A gripper head hangs on this piece and is set to height by hand, then locked. z = 0 is the upper face of the plate it passes through, with the head fully raised.

- Guide: 18 mm bore, from z = -4.5 to 44, fixed to the plate.
- Lock: an M4 set screw at z = 3, 0°, with a dog 2.5 mm across and 2 mm long. Loosened a little, it must still keep the head from turning or falling out.
- Head: an 18 mm bore, its floor at z = -15.5, with a countersunk M4 x 10 screw at z = -10.5, 90°.
- Travel: 90 mm downward. There the top must still show above the guide, yet stay at least 5 mm below a robot wrist that passes at z = 61.
- Load: 41 N sideways, 150 mm below the plate when lowered.
- 2,000 a year.

I start from bright 6061-T6 bar, face both ends in the lathe, mill the keyway, then grind it for sliding.

The ground diameter is 17.92 mm, for 0.08 mm of play in the guide. The top is at z = 141. Lowered by 90 mm it stands at 51, which is 7 mm above the guide and 10 mm under the wrist.

A closed keyway does three jobs with the one screw. It is 2.6 mm wide for the 2.5 mm dog, so the head can turn by less than a degree. Its upper end meets the dog after 90 mm, so the head cannot drop out. Tightened, the dog presses on the flat floor and locks the height.

The M4 cross thread near the foot is 8 mm deep and holds the head. Lowered, the side load bends the post with 6.0 Nm at the guide's mouth, about 11 MPa with the keyway counted.

CAD program (CadQuery, mm):

```python
"""Post."""

import cadquery as cq

LEAD = 0.5
SLIP = 0.04
PITCH = {2: 0.4, 2.5: 0.45, 3: 0.5, 4: 0.7, 5: 0.8, 6: 1, 8: 1.25, 12: 1, 20: 1.5}
POST_D = 18
POST_H = 141
FOOT_T = 6
POST_TRAVEL = 90
POST_SEAT = 10.5
KEYWAY = (2.6, 1.8)
DOG = (2.5, 2)
PLATE_T = 5
BLOCK_SCREW_Z = -10.5


def post_profile():
    r, end = POST_D / 2 - SLIP, -PLATE_T - POST_SEAT
    return [(0, end), (r - LEAD, end), (r, end + LEAD), (r, POST_H - 1), (r - 1, POST_H), (0, POST_H)]


POST_THREAD = (4, 8)  # diameter, depth
KEYWAY_FLOOR = POST_D / 2 - KEYWAY[1]


def make_post():
    """The needle head hangs on it, and is set to height by hand. A set screw locks it; that screw's dog in the keyway clocks it and ends its travel."""
    post = cq.Workplane("XZ").polyline(post_profile()).close().revolve(360, (0, 0, 0), (0, 1, 0))

    keyway = (
        cq.Workplane("YZ")
        .workplane(offset=KEYWAY_FLOOR)
        .center(0, (FOOT_T + POST_TRAVEL) / 2 - (KEYWAY[0] - DOG[0]) / 2)
        .slot2D(POST_TRAVEL + KEYWAY[0], KEYWAY[0], 90)
        .extrude(KEYWAY[1])
    )

    # block screw: thread, then the deeper tap drill
    d, depth = POST_THREAD
    pitch = PITCH[d]
    side = cq.Workplane("XZ", origin=(0, POST_D / 2, BLOCK_SCREW_Z))
    thread = side.circle(d / 2).extrude(depth)
    pilot = side.circle((d - pitch) / 2).extrude(depth + 1.6 * pitch)

    return post.cut(keyway).cut(thread).cut(pilot)


result = make_post()
```
